Ahead of the main spar of a small unmanned aeroplane's wing, this rib holds the 1.2 mm skins to a section of 394 mm chord, 52 mm thickness and 3.2% camber. Measured aft from the local leading edge and up from the chord plane, a strip inside the leading edge reaches back 10 mm, the 6 mm spar web has its front face at 135.3 mm with a slot 3.2 mm wide and from 2.2 to 19.9 mm high, spar caps 19.3 mm wide and 6 mm deep run along both skins centred at 138.3 mm, and a stringer 4 mm wide and 8 mm deep runs under the upper skin at 82.6 mm. In a 4.3 g gust the rib passes about 35 N upward into the spar; 400 are needed a year.

A flat profile with slots is quickest to cut by laser, and birch plywood glues well to the wooden spar. I use 3 mm sheet.

The rib starts 11 mm behind the leading edge, clear of the strip there. At the back a tenon 17.5 mm high goes through the full 6 mm of the web. With 35 N on it, the shear is 35 / (17.5 × 3) = 0.7 MPa.

The stringer notch is 0.2 mm wider than the stringer and open toward the skin, so the stringer can be laid in after the rib is in place. The corners are cut back likewise for the two spar caps.

A slot of 60 x 21 mm takes out weight. It leaves about 8 mm of wood under the stringer notch.

The model, in build123d:

```python
"""Nose rib 4. x runs aft from the leading edge at the wing's root, 24.7 mm ahead of the leading edge at this rib; y runs up from the chord plane."""

import math
from collections import namedtuple
from functools import cache
from build123d import *

WING_WALL = 1.2
GLUE = 0.15  # bond line between a skin and what it is laid on
WING_LAP = 10
PLAY = 0.2  # of a tenon in its mortise
ALL = (-3000, 3000)
SPAN, ROOT_X, ROOT_LE_Y, ROOT_LE_Z = 2900, 150, 379, 472
INCIDENCE, DIHEDRAL = 1.4, 0.4
PANEL = SPAN / 2 - ROOT_X
ROOT_CHORD, TIP_CHORD, TIP_SWEEP = 462, 340, 44
CAMBER, ROOT_THICK, TIP_THICK, WING_EDGE = 0.032, 0.15, 0.11, 2.8  # near NACA 3415 to 3411
SPAR_Y = 163
SPAR_T = 6
SPAR_END = 1210
ROOT_RIB_T = 6
NOSE_RIBS = [(205, 6), (388, 6), (560, 3), (730, 3), (895, 3)]
SPAR_CAP_T, SPAR_CAP_WIDTHS, SPAR_CAP_TAPER = 6, (24, 12), 420  # at the root and at the tip; where the taper begins
STRINGER_SIZE, UPPER_STRINGERS, LOWER_STRINGER, STRINGER_ENDS = (4, 8), (0.21, 0.5, 0.64), 0.56, (920, 660)  # shares of the chord; stations
Joiner = namedtuple("Joiner", "y z d wall length")
MAIN_JOINER = Joiner(134.5, 13, 35, 2, 1100)
SLEEVE_PLAY = 0.2
SLEEVE_WALL = 1


def mix(a, b, share):
    return a + (b - a) * share


WING = Pos(ROOT_X, ROOT_LE_Y, ROOT_LE_Z) * Rot(0, -DIHEDRAL, 0) * Rot(-INCIDENCE, 0, 0)


def naca(share):
    """Half thickness of a four-digit NACA section, for a thickness of 1."""
    return 5 * (0.2969 * math.sqrt(share) - 0.126 * share - 0.3516 * share**2 + 0.2843 * share**3 - 0.1036 * share**4)


def foil(x, lead, chord, camber, thick, edge, inset, sag=None, count=20):
    """A wing section at x, moved inward by inset. One that sags toward its trailing edge ends there in a round."""
    def point(u):
        share = u * u
        rise = camber * chord * (1 - ((share - 0.4) / (0.4 if share < 0.4 else 0.6)) ** 2) - (sag or 0) * share
        return Vector(x, lead + chord * share, rise + math.copysign(thick * naca(share) + edge / 2 * share, u))

    points = []
    for k in range(-count, count + 1):
        u = -math.copysign(abs(k / count) ** 1.15, k)
        way = (point(u + 1e-4) - point(u - 1e-4)).normalized()
        points.append(point(u) + Vector(0, way.Z, -way.Y) * inset)
    if sag is not None:
        trail = Edge.make_three_point_arc(points[-1], (x, lead + chord + 0.85 * edge / 2 - inset, -sag), points[0])
    else:
        trail = Edge.make_line(points[-1], points[0])
    return Wire([Edge.make_spline(points, parameters=list(range(len(points)))), trail])


def wing_chord(x):
    """Leading edge and chord at a station."""
    return TIP_SWEEP * x / PANEL, mix(ROOT_CHORD, TIP_CHORD, x / PANEL)


@cache
def wing_body(inset=0.0):
    thick = lambda x: mix(ROOT_THICK * ROOT_CHORD, TIP_THICK * TIP_CHORD, x / PANEL)
    return Solid.make_loft([foil(x, *wing_chord(x), CAMBER, thick(x), WING_EDGE, inset) for x in (-20, PANEL + 30)], ruled=True)


def box(x, y, z):
    """A block between the given pairs of limits."""
    return Solid.make_box(abs(x[1] - x[0]), abs(y[1] - y[0]), abs(z[1] - z[0]), Plane(origin=(min(x), min(y), min(z))))


def outline(body, plane):
    """The body's section, in the plane's own coordinates."""
    return plane.to_local_coords(max(body.intersect(Face.make_rect(5000, 5000, plane)).faces(), key=lambda face: face.area))


def plate(sketch, thickness):
    """A flat piece, with its middle at z = 0."""
    with BuildPart() as flat:
        extrude(sketch, amount=thickness / 2, both=True)
    return flat.part


def seat(body, start, way):
    """The place on a body's surface that a ray meets first; its z points out of the body."""
    hits = [(point, normal) for point, normal in body.find_intersection_points(Axis(start, way)) if (point - Vector(start)).dot(Vector(way)) > 0]
    point, normal = min(hits, key=lambda hit: (hit[0] - Vector(start)).length)
    side = Vector(0, 1, 0).cross(normal)
    return Plane(point, side, normal).location


def between(x, y):
    """A rectangle between the given pairs of limits."""
    return Face.make_rect(abs(x[1] - x[0]), abs(y[1] - y[0]), Plane(origin=(sum(x) / 2, sum(y) / 2, 0)))


STRIP_ROOT = ROOT_RIB_T + 0.3  # caps and stringers begin at the root rib


@cache
def lining(side, start, end):
    """The place of a straight strip inside the upper (1) or lower (-1) skin, between two points of the plan; z points into the skin."""
    first, last = (Plane(seat(wing_body(WING_WALL + GLUE), (*at, side * 100), (0, 0, -side))) for at in (start, end))
    along, normal = (last.origin - first.origin).normalized(), first.z_dir + last.z_dir
    return Plane(first.origin, along, normal - along * normal.dot(along)).location


def spar_cap_places():
    return [lining(side, (STRIP_ROOT, SPAR_Y), (SPAR_END, SPAR_Y)) * Pos(0, 0, -sag) for side, sag in ((1, 0.1), (-1, 0))]


def stringer_places():
    """The three upper ones, then the lower."""
    on_chord = lambda x, share: (x, wing_chord(x)[0] + share * wing_chord(x)[1])
    rows = [(1, share, STRINGER_ENDS[0]) for share in UPPER_STRINGERS] + [(-1, LOWER_STRINGER, STRINGER_ENDS[1])]
    return [lining(side, on_chord(STRIP_ROOT, share), on_chord(end, share)) for side, share, end in rows]


def spar_cap_width(x):
    return mix(*SPAR_CAP_WIDTHS, max(x - SPAR_CAP_TAPER, 0) / (SPAR_END - SPAR_CAP_TAPER))


def strip_way(place, width, depth, plane):
    """The section of a cap or stringer, with play and open toward the skin."""
    half = width / 2 + PLAY / 2
    return outline(place * box((-20, PANEL), (-half, half), (-depth - GLUE, 20)), plane)


def rib_notches(x):
    plane, (*uppers, lower) = Plane.YZ.offset(x), stringer_places()
    stringers = uppers * (x < STRINGER_ENDS[0]) + [lower] * (x < STRINGER_ENDS[1])
    return [strip_way(place, spar_cap_width(x), SPAR_CAP_T, plane) for place in spar_cap_places()] + [strip_way(place, *STRINGER_SIZE, plane) for place in stringers]


def joiner_axis(joiner):
    """A joiner lies straight across the aircraft."""
    at = (WING * Pos(0, joiner.y, joiner.z)).position
    return Plane((0, at.Y, at.Z), (0, 1, 0), (1, 0, 0)).location


def sleeve_d(joiner):
    return joiner.d + SLEEVE_PLAY + 2 * SLEEVE_WALL


def sleeve_hole(joiner, x):
    """Where a sleeve passes the rib at a station."""
    at = Plane(WING).to_local_coords(Axis(joiner_axis(joiner).position, (1, 0, 0)).intersect(Plane(WING * Plane.YZ.offset(x).location)))
    return Face(Wire.make_circle(sleeve_d(joiner) / 2 + 0.1, Plane((at.Y, at.Z, 0))))


def rib_blank(x, thickness, wall=WING_WALL):
    return outline(wing_body(wall + GLUE), Plane.YZ.offset(x + thickness / 2))


def spar_band(x):
    """Bottom and top of the tenons in the main spar."""
    return mix(2, 2.5, x / PANEL), mix(24, 16.5, x / PANEL)


def nose_rib(x, thickness):
    lead = wing_chord(x)[0]
    with BuildSketch() as rib:
        add(rib_blank(x, thickness))
        add(between((lead + WING_LAP + 1, SPAR_Y - SPAR_T / 2), ALL), mode=Mode.INTERSECT)
        add(rib_notches(x), mode=Mode.SUBTRACT)
        add(between((SPAR_Y - SPAR_T / 2, SPAR_Y + SPAR_T / 2), spar_band(x)))
        if x < MAIN_JOINER.length / 2 - ROOT_X:
            add(sleeve_hole(MAIN_JOINER, x), mode=Mode.SUBTRACT)
        with Locations((lead + 60, 7)):
            SlotOverall(60, mix(30, 14, x / PANEL), mode=Mode.SUBTRACT)
    return plate(rib.sketch, thickness)


result = nose_rib(*NOSE_RIBS[3])
```
